This part closes the back of a forklift's load-wheel housing and carries a safety bumper. It must come off for a wheel change. Sizes run rearward from the wheel axis and up from the floor.

- Tyre: 330 mm diameter, 114 mm wide, axis 165 up.
- It lies on the edges of two plates, 19 and 16 mm thick and 122 mm apart. The edges rise at 173.6 back from 50 up to 267, turn there with a radius of 16.35, then slope at 45° to 71 back, 370 up.
- M8 threads in the middle of each edge: at 110 up, and on the slope at 125.5 back, 315.5 up. The pairs are 139.4 mm apart.
- Bumper: 26 mm thick, two M6 studs 15 mm long, 140 mm apart vertically, centred 170 up. Its rear face must stay ahead of 210 back.
- A clip for the bumper's lead is held by one M5 screw, midway along the slope.
- Dry hall, knocks from pallets; 60 a year.

Between the plate edges at 173.6 mm and the bumper there is room for about 10 mm of cover. S235 sheet of 6.35 mm puts the bumper's rear face at 206 mm, 4 mm inside the limit, and leaves almost 9 mm to the tyre.

One sheet with a single 45° bend follows both edges, so it needs only laser cutting, one stroke of the brake and one tapped hole. It is 162 mm wide and covers both plates.

The thickness also takes the M5 thread for the clip directly, more than one diameter deep, so the clip needs no nut inside.

The four M8 holes are 10.5 mm, because the threads sit in the edges of a welded housing and won't be exact. The two 6.6 mm bumper holes lie above and below the tyre's rearmost point, where the studs have 11 mm or more to spare. Powder coat protects the sheet.

The model, in build123d:

```python
"""Wheel cover. The back of a wheel housing. It comes off with its bumper, and the wheel rolls out behind.

x runs across from the middle of the cover, y rearward with the wheel axis at y = 1540, z up from the floor.
"""

import math
from build123d import *

def sin(a):
    return math.sin(math.radians(a))


def cos(a):
    return math.cos(math.radians(a))


def grid(xs, ys):
    return [(x, y) for x in xs for y in ys]


def both(*xs):
    return [s * x for x in xs for s in (1, -1)]


GUARD_T = 3.04
LIGHT_T = 6.35
LIP_T = 15.88
WALL_T = 19.05
CLEARANCE = {3: 3.4, 4: 4.5, 5: 5.5, 6: 6.6, 8: 9, 10: 11, 12: 13.5, 16: 17.5, 20: 22}
HALF = 615
GROUND = 50
FRAME_INSET = 20
FRAME_X = HALF - FRAME_INSET
FENDER_TOP, HOUSING_REAR, HOUSING_SLOPE, HOUSING_R = 370, 1720, 100, 10 + LIGHT_T
WHEEL_COVER_W, WHEEL_COVER_SCREW_Z = 162, 110
BUMPER_Z = 170
BUMPER_STUD, BUMPER_STUDS = (6, 15), grid((0,), both(70))
OUTER_X = 451  # from the truck's middle to the back of the mast rail beside the housing
CHEEK_X = OUTER_X + GUARD_T


def rounded(corners):
    """A closed outline through (x, y) or (x, y, radius)."""
    with BuildSketch() as outline:
        with BuildLine():
            FilletPolyline([c[:2] for c in corners], radius=[c[2] if len(c) > 2 else 0 for c in corners], close=True)
        make_face()
    return outline.sketch


def bent(path, t):
    """The section of a sheet that lies to the left of path; radii are those of the face on the path."""
    points = [Vector(c[:2]) for c in path]
    lefts = [(b - a).normalized().rotate(Axis.Z, 90) for a, b in zip(points, points[1:])]
    back = []
    for corner, point, a, b in zip(path, points, [lefts[0], *lefts], [*lefts, lefts[-1]]):
        other = point + (a + b) * t / (1 + a.dot(b))
        back.append((other.X, other.Y, *[r - math.copysign(t, a.cross(b).Z) for r in corner[2:]]))
    return rounded([*path, *reversed(back)])


def prism(sketch, low, high, plane=Plane.XY, mode=Mode.ADD):
    """Extrudes a sketch between two levels of a plane."""
    extrude(plane.offset(low) * sketch, amount=high - low, dir=plane.z_dir, mode=mode)


def wall_holes(d, places, reach=12):
    """Holes through a thin wall, square to it."""
    with Locations(*places):
        Cylinder(d / 2, 2 * reach, mode=Mode.SUBTRACT)


def facing(at, normal, x_dir=None):
    return Plane(at, x_dir=x_dir, z_dir=normal).location


def on_back(x, y, z):
    return facing((x, y, z), (0, 1, 0), (-1, 0, 0))


def on_slope(x):
    """A place half way up the slope of a wheel cover."""
    return facing((x, HOUSING_REAR - HOUSING_SLOPE / 2, FENDER_TOP - HOUSING_SLOPE / 2), (0, cos(45), sin(45)), (1, 0, 0))


def cover_screws(*xs):
    return [place for x in xs for place in (on_back(x, HOUSING_REAR, WHEEL_COVER_SCREW_Z), on_slope(x))]


COVER_SCREW_X = (CHEEK_X + WALL_T / 2, FRAME_X + LIP_T / 2)
WHEEL_COVER_X = sum(COVER_SCREW_X) / 2

section = [(HOUSING_REAR, GROUND), (HOUSING_REAR, FENDER_TOP - HOUSING_SLOPE, HOUSING_R), (HOUSING_REAR - HOUSING_SLOPE, FENDER_TOP)]
with BuildPart() as cover:
    prism(bent(section, LIGHT_T), -WHEEL_COVER_W / 2, WHEEL_COVER_W / 2, Plane.YZ)
    wall_holes(CLEARANCE[8] + 1.5, cover_screws(*[x - WHEEL_COVER_X for x in COVER_SCREW_X]))
    wall_holes(CLEARANCE[BUMPER_STUD[0]], [on_back(x, HOUSING_REAR, BUMPER_Z + z) for x, z in BUMPER_STUDS])
    wall_holes(5, [on_slope(0)])

result = cover.part
```
